- Joins a drone's rotor to its two bearings. Drive torque goes from the motor's bell straight to the blades, not through this part.
- Datum: rotor axis, z up.
- Bearings: 15 mm bore, at z 20 to 27 and 33 to 40, with a loose spacer between their inner rings. The lower one takes the lift.
- Bell: hub with a 14 mm bore, from z 41.5 to 54.5.
- Upper blade plate: 12 mm bore, closed at z 66, with a 6 mm cross hole at z 60.5 for a 5 mm pin.
- Free space below the bearings: 22 mm across, down to z 12.
- Loads: 140 N upward, up to 4,350 rpm.
- If the bell's fit ever lets go, the rotor must stay on.
- Wet, with fertiliser about. Make 32,000 a year.

Every surface here is round and most are fits, so I turn it from bar. Stainless 303 resists the wet and cuts freely.

The journal is 15.01 mm, for a light press in both inner rings. A collar 18 mm across and 1.5 mm high separates the upper ring from the bell. The shaft ends at z 20.3, 0.3 mm short of the lower bearing's face. A washer under an M6 screw therefore presses on the inner ring and not on the shaft, and clamps rings and spacer against the collar. The thread is 12 mm deep.

The bell is pressed on a 14.04 mm seat, which is 0.04 mm of interference. Above it a short taper leads down to an 11.96 mm tip that slides into the blade plate.

The cross hole at z 60.5 is reamed to 4.97 mm, so the pin is tight in the shaft. It has play in the plate and carries nothing in normal flight; it holds the rotor only if the press fit slips.

The model, in CadQuery:

```python
"""Motor shaft."""

import math
import cadquery as cq

BEARING = (15, 28, 7)
BEARING_Z = (20, 33)
JOURNAL = 15.01
SHAFT_SEAT, SHAFT_TIP, COLLAR_Z, SHAFT_TOP = 14, 12, 41.5, 65
CLAMP_FACES = (55, 65)
TAP_DRILL = {2.5: 2.05, 3: 2.5, 4: 3.3, 5: 4.2, 6: 5}


def slope(degrees):
    return math.tan(math.radians(degrees))


def turned(profile):
    """A profile of (radius, height) revolved about z."""
    return cq.Workplane("XZ").polyline(profile).close().revolve(360, (0, 0, 0), (0, 1, 0))


def blind_thread(size, face, depth):
    """Tapped hole up from a face, drilled one diameter deeper."""
    core, floor = TAP_DRILL[size] / 2, face + depth + size
    return turned([(0, face), (size / 2, face), (size / 2, face + depth), (core, face + depth), (core, floor), (0, floor + core * slope(31))])


BELL_HUB = CLAMP_FACES[0] - 0.5
CROSS_PIN_SEAT = 4.97
CROSS_PIN_Z = 60.5
SHAFT_FOOT = BEARING_Z[0] + 0.3
SHAFT = [(BEARING[0] / 2 - 0.5, SHAFT_FOOT), (JOURNAL / 2, SHAFT_FOOT + 0.5), (JOURNAL / 2, BEARING_Z[1] + BEARING[2]), (9, BEARING_Z[1] + BEARING[2]), (9, COLLAR_Z),
         (SHAFT_SEAT / 2 + 0.02, COLLAR_Z), (SHAFT_SEAT / 2 + 0.02, BELL_HUB - 1.5), (SHAFT_TIP / 2 - 0.02, BELL_HUB + 0.5), (SHAFT_TIP / 2 - 0.02, SHAFT_TOP - 0.5), (SHAFT_TIP / 2 - 0.5, SHAFT_TOP)]

cross_pin = cq.Workplane("XZ").center(0, CROSS_PIN_Z).circle(CROSS_PIN_SEAT / 2).extrude(8, both=True)

shaft = (
    turned([(0, SHAFT_FOOT), *SHAFT, (0, SHAFT_TOP)])
    .cut(blind_thread(6, SHAFT_FOOT, 12))
    .cut(cross_pin)
)

result = shaft
```
